Two steel pushrods run through an aeroplane's tubular tail boom to the elevator and rudder. Unsupported they would buckle. Design what steadies them.

- Boom: 370 mm long, bore 15.2 mm. The part goes in from the front end.
- Rods: 1.8 mm, with 2 mm threads at their ends. Seen from behind, the elevator's lies 0.5 left of the boom's axis and 4.5 above it; the rudder's 3.75 right and 3.0 above.
- Each rod pushes or pulls up to 35 N and moves a few millimetres.
- As the rudder swings, the joint at the rear end of its rod, 54 mm behind the boom, also moves up to 1.2 mm to the left and 1.8 mm up or down.
- A 2 mm screw crosses the boom level through its axis, 10 mm from the front end, and may pass through the part.
- The elevator's rod is 432 mm long.
- The part must be light, since it sits behind the centre of gravity.
- Yearly need: 60.

A free length of 432 mm of 1.8 mm wire buckles at about 5 N. Held every 110 mm it stands 80 N, more than twice the 35 N load. So I need supports no further apart than that.

I use four discs, 14.9 mm across and 6 mm thick, at 10, 85, 195 and 305 mm from the boom's front. A spine of 2.4 x 1.5 mm along the bottom joins them. Loose discs would have to be placed and turned blind inside the tube. As one PA12 print, 301 mm long, the boom's screw through the first disc places and aligns them all.

The slots are open at the top, which saves weight. So the 80 N counts downward and sideways only. Upward the boom's wall stops the rods, 2.2 mm above the elevator's and 2.5 mm above the rudder's. At 35 N the elevator's rod bows up against it, which costs less than 0.1 mm of travel. The elevator's slot is 2.6 mm wide and the rudder's 3.7 mm, which leaves room for that rod's sideways swing, and the 2 mm threads pass both. The edges of the discs are chamfered for sliding in, and 0.15 mm all round is left for glue.

CAD program (FreeCAD, mm):

```python
"""Rod guide. Four slotted discs on one spine; the boom's screw passes through the first, and so places and clocks them all.

x runs aft, with the boom's front end at x = 430; y points right and z up, both from the boom's axis.
Only the constants that end in _Z are heights above the aeroplane's belly; the boom's axis lies at BOOM_Z.
"""

import FreeCAD as App
import Part
from FreeCAD import Vector

GLUE = 0.15
FREE = {1.6: 1.8, 2: 2.2, 2.5: 2.7, 3: 3.2}  # clearance holes for machine screws
ARM_T = 1.5
LINK_COLLAR = 3.5
BOOM_Z = 10.5
BOOM_D = 16
BOOM_WALL = 0.4
CROSS_SCREW_X = 440
GUIDES_X = (515, 625, 735)
TAIL_Z = 6.5
ELEVATOR_ARM = 10.9
ELEVATOR_DROP = 2.4
ELEVATOR_ROD_Y = -0.5
RUDDER_ROD_Z = 13.5
ELEVATOR_ROD_Z = TAIL_Z - ELEVATOR_DROP + ELEVATOR_ARM
RUDDER_ROD_Y = ELEVATOR_ROD_Y + ARM_T / 2 + LINK_COLLAR


def pad(x, y, z):
    """A block between two values on each axis."""
    return Part.makeBox(x[1] - x[0], y[1] - y[0], z[1] - z[0], Vector(x[0], y[0], z[0]))


def boss(d, a, b):
    """A round from point a to point b."""
    a, b = Vector(*a), Vector(*b)
    return Part.makeCylinder(d / 2, (b - a).Length, a, b - a)


d, discs = BOOM_D - 2 * BOOM_WALL - 2 * GLUE, (CROSS_SCREW_X, *GUIDES_X)
rounds = []
for x in discs:
    disc = boss(d, (x - 3, 0, 0), (x + 3, 0, 0))
    rims = [e for e in disc.Edges if isinstance(e.Curve, Part.Circle)]
    rounds.append(disc.makeChamfer(0.4, rims))
run = (discs[0] - 3, discs[-1] + 3)
spine = pad((discs[0], discs[-1]), (-1.2, 1.2), (0.7 - d / 2, 2.2 - d / 2))
guide = spine.multiFuse(rounds).removeSplitter()
guide = guide.cut(pad(run, (ELEVATOR_ROD_Y - 1.3, ELEVATOR_ROD_Y + 1.3), (ELEVATOR_ROD_Z - BOOM_Z - 1.7, 10)))
guide = guide.cut(pad(run, (RUDDER_ROD_Y - 2.2, RUDDER_ROD_Y + 1.5), (RUDDER_ROD_Z - BOOM_Z - 2.5, 10)))
guide = guide.cut(boss(4, (discs[1] - 3, 0, -2.2), (run[1], 0, -2.2)))
guide = guide.cut(boss(FREE[2], (CROSS_SCREW_X, -d, 0), (CROSS_SCREW_X, d, 0)))

result = guide.removeSplitter()
Part.show(result)
```
